- Closes the front of a service robot's base, below the torso.
- Datum: the floor under the robot's middle; x forward.
- Outer surface, set by the styling: level ellipses with forward reach and half width of 318/301 at 240 mm up, 312/288 at 310 and 287/255 at 400.
- The torso's edge is 403 mm up; a thin even seam should show.
- A separate skirt covers the flanks from outside. Its edge climbs from about 190 mm up at the nose to 389 at x 180 and 420 at x 123.
- A range sensor looks out through a duct with a mouth of 78 × 36, corners 4, centred 312 mm up.
- A ledge behind the top edge and a sill behind the bottom edge, both bonded on, hold it.
- Must survive a kick of 300 N at 240 mm.
- 100 a year, painted per customer.

A wide, shallow shell in small painted lots suits forming: 5 mm ABS sheet over one tool, then trimmed with a router. The sheet thins as it stretches: across the panel, a span of 519 mm becomes a curve of 665 mm, 1.28 times as long, so the wall of 3.5 mm takes at least 3.5 × 1.28 = 4.5 mm of sheet. The draw at the tool's ends thins it further, so the wall has to be measured on the first forming, and thicker sheet taken if it falls short. Drawn forward off the tool, the surface has no undercut, and even its side edges lean by some 25°.

The edges are placed where nobody sees them. The bottom is at 182 mm, behind the skirt's edge at the nose. The sides run back to x 135, where the skirt's edge is already about a centimetre above the panel's top corner. Only the top edge shows, at 401.5 mm, with a 1.5 mm seam under the torso.

The sensor window is routed to the duct's mouth after forming, so its edge stays crisp. The kick lands between sill and ledge, which pass it on. The sheet only has to bridge the space between them, helped by its double curve. That 3.5 mm is enough for this still has to be shown by a kick test.

The model, in CadQuery:

```python
"""Front panel."""

import math
import cadquery as cq

WALL = 3.5
DRAFT = 1.5
SEAM_Z = 403
SEAM_GAP = 1.5
BODY = [
    (0, 293, 293, 293, 2, 2),
    (46, 293, 293, 293, 2, 2),
    (112, 305, 303, 304, 2, 2),
    (176, 314, 303, 305, 2, 2),
    (240, 318, 292, 301, 2, 2),
    (310, 312, 268, 288, 2, 2),
    (400, 287, 230, 255, 2, 2),
    (480, 244, 189, 214, 2, 2),
    (550, 204, 157, 175, 2, 2),
    (620, 179, 142, 152, 2.1, 2.1),
    (700, 169, 139, 146, 2.2, 2.3),
    (780, 158, 137, 143, 2.3, 2.5),
    (840, 150, 138, 143, 2.5, 2.8),
    (900, 146, 143, 156, 3.3, 3.4),
    (970, 146, 150, 162, 4.4, 4.2),
    (1040, 148, 156, 163, 5.8, 4.8),
    (1105, 150, 159, 163, 8, 5),
    (1147, 145, 149, 162, 8, 4.4),
    (1180, 117, 117, 152, 5, 3.3),
    (1202, 80, 77, 112, 2.7, 2.3),
    (1212, 61, 61, 66, 2, 2),
    (1226, 57, 57, 57, 2, 2),
    (1238, 57, 57, 57, 2, 2),
    (1254, 57, 57, 57, 2, 2),
    (1275, 57, 57, 57, 2, 2),
]
PANEL_LOW = 182
PANEL_X = 135
PORT_W, PORT_H, PORT_R, PORT_Z, PORT_BACK = 78, 36, 4, 312, 289


def blend(rows):
    """Gives the row at any place u, counted in rows, on curves that pass through the rows and never overshoot them."""
    steps = [math.hypot(b[0] - a[0], max(abs(v - u) for u, v in zip(a[1:4], b[1:4]))) for a, b in zip(rows, rows[1:])]
    rates = [[(v - u) / h for u, v in zip(a, b)] for a, b, h in zip(rows, rows[1:], steps)]
    inner = [[3 * (g + h) / ((2 * h + g) / p + (h + 2 * g) / q) if p * q > 0 else 0 for p, q in zip(a, b)] for a, b, g, h in zip(rates, rates[1:], steps, steps[1:])]
    slopes = [rates[0], *inner, rates[-1]]

    def row(u):
        k = min(max(int(u), 0), len(steps) - 1)
        t, h = u - k, steps[k]
        return [(1 + 2 * t) * (1 - t) ** 2 * a + t * (1 - t) ** 2 * h * p + t * t * (3 - 2 * t) * b + t * t * (t - 1) * h * q for a, b, p, q in zip(rows[k], rows[k + 1], slopes[k], slopes[k + 1])]

    return row


body_row = blend(BODY)


def outline(row, angle):
    """The point of a row's section at an angle: along its reach, and across."""
    c, s = math.cos(math.radians(angle)), math.sin(math.radians(angle))
    reach, n = (row[1], row[4]) if c > 0 else (row[2], row[5])
    k = (abs(c) ** n + abs(s) ** n) ** (-1 / n)
    return reach * k * c, row[3] * k * s, n


def body_point(u, angle):
    """Full sections lean in from the parting, for draft."""
    row = body_row(u)
    x, y, n = outline(row, angle)
    return cq.Vector(x, y * (1 - min(n - 2, 1) * math.tan(math.radians(DRAFT)) * abs(x) / row[3]), row[0])


def surface(u, angle, inset):
    """A point that lies inset under the body's surface."""
    around = body_point(u, angle + 0.005) - body_point(u, angle - 0.005)
    along = body_point(u + 0.001, angle) - body_point(u - 0.001, angle)
    return body_point(u, angle) - around.cross(along).normalized() * inset


def half_body(first, last, inset, spans=16):
    """The front half of the body, between two rows. It runs on past its parting, with draft."""
    wires, count = [], 3 * (last - first)
    for i in range(count + 1):
        points = [surface(first + i / 3, 89.99 * (2 * j / spans - 1), inset) for j in range(spans + 1)]
        step = (points[1] - points[0]).Length
        ways = [cq.Vector(-1, way * math.tan(math.radians(2 * DRAFT)), 0) * step for way in (-1, 1)]
        points = [points[0] + ways[0] * 2, points[0] + ways[0], *points, points[-1] + ways[1], points[-1] + ways[1] * 2]
        if i in (0, count):
            points = [cq.Vector(p.x, p.y, points[0].z) for p in points]
        curve = cq.Edge.makeSpline(points, parameters=list(range(len(points))))
        wires.append(cq.Wire.assembleEdges([curve, cq.Edge.makeLine(points[-1], points[0])]))
    return cq.Workplane(obj=cq.Solid.makeLoft(wires))


zone = (
    cq.Workplane("XY", origin=(PANEL_X, 0, PANEL_LOW))
    .box(500 - PANEL_X, 1000, SEAM_Z - SEAM_GAP - PANEL_LOW, centered=(False, True, False))
)

port = (
    cq.Workplane("YZ", origin=(PORT_BACK, 0, PORT_Z))
    .rect(PORT_W, PORT_H)
    .extrude(50)
    .edges("|X")
    .fillet(PORT_R)
)

result = half_body(2, 7, 0).intersect(zone).cut(half_body(2, 7, WALL)).cut(port)
```
